- Sets the friction of a prosthetic wrist: it squeezes a disc spring against a washer.
- Datum: the face that the spring bears on, at the normal setting.
- Runs on an M20 × 1 male thread of bare aluminium 6061, which reaches 6.5 mm below the datum.
- The spring's inner edge, 20.4 mm across, presses on the datum face with 600 N. The washer is keyed, so no turning torque arrives here.
- Must be adjustable from below with a hand tool while the hand is off the forearm socket, then keep its setting through daily turning of the wrist.
- Room once the hand is on the socket: a bore of 42 mm, with a floor 8.5 mm below the datum.
- Dry, inside the forearm. One per hand, 100 a year.

The load is small for an M20 thread: 600 N spread over six turns. Aluminium 6061 is therefore enough and keeps the wrist light. Bare aluminium can gall on aluminium, so the thread gets a thin film of grease before the nut goes on and whenever it is reset. None may reach the washer, whose friction it would change. The nut is turned and threaded from bar, with its flat spring face square to the thread.

It is 6.5 mm high, which uses all of the thread on offer. The outside is 30 mm, so the wall is 5 mm thick. That is exactly the length of an M3 × 5 set screw, which then sits flush. Its brass tip locks the nut without bruising the thread, so the friction can be reset later. The screw enters at mid-height and keeps 1.75 mm of metal on each side.

With the hand off, the nut stands clear of its bore, and set screw and lower face are both in reach. A hexagon would need a 30 mm spanner. Two 2 mm holes on a 25 mm circle, 3 mm deep in the lower face, take a pin spanner instead. They stand at right angles to the set screw, so the holes do not meet.

CAD program (CadQuery, mm):

```python
"""Ring nut."""

import cadquery as cq

LEAD_IN = 0.3
SPIGOT_THREAD = (20, 1)
NUT = (30, 6.5, 25, 2)
NUT_SCREW = (3, 5)

d, high, pcd, hole = NUT
nut = (
    cq.Workplane("XY")
    .circle(d / 2)
    .extrude(-high)
    .edges("%CIRCLE")
    .chamfer(LEAD_IN)
    .faces(">Z")
    .workplane()
    .hole(SPIGOT_THREAD[0])
)

screw_hole = cq.Workplane("XZ", origin=(0, 0, -high / 2)).circle(NUT_SCREW[0] / 2).extrude(-d / 2)
nut = nut.cut(screw_hole)

# A hole with a drill's point
pin_hole = (
    cq.Workplane("XZ", origin=(0, 0, -high))
    .polyline([(0, 0), (hole / 2, 0), (hole / 2, 3), (0, 3 + 0.3 * hole)])
    .close()
    .revolve(360, (0, 0), (0, 1))
)
for side in (-1, 1):
    nut = nut.cut(pin_hole.translate((side * pcd / 2, 0, 0)))  # for a pin spanner

result = nut
```
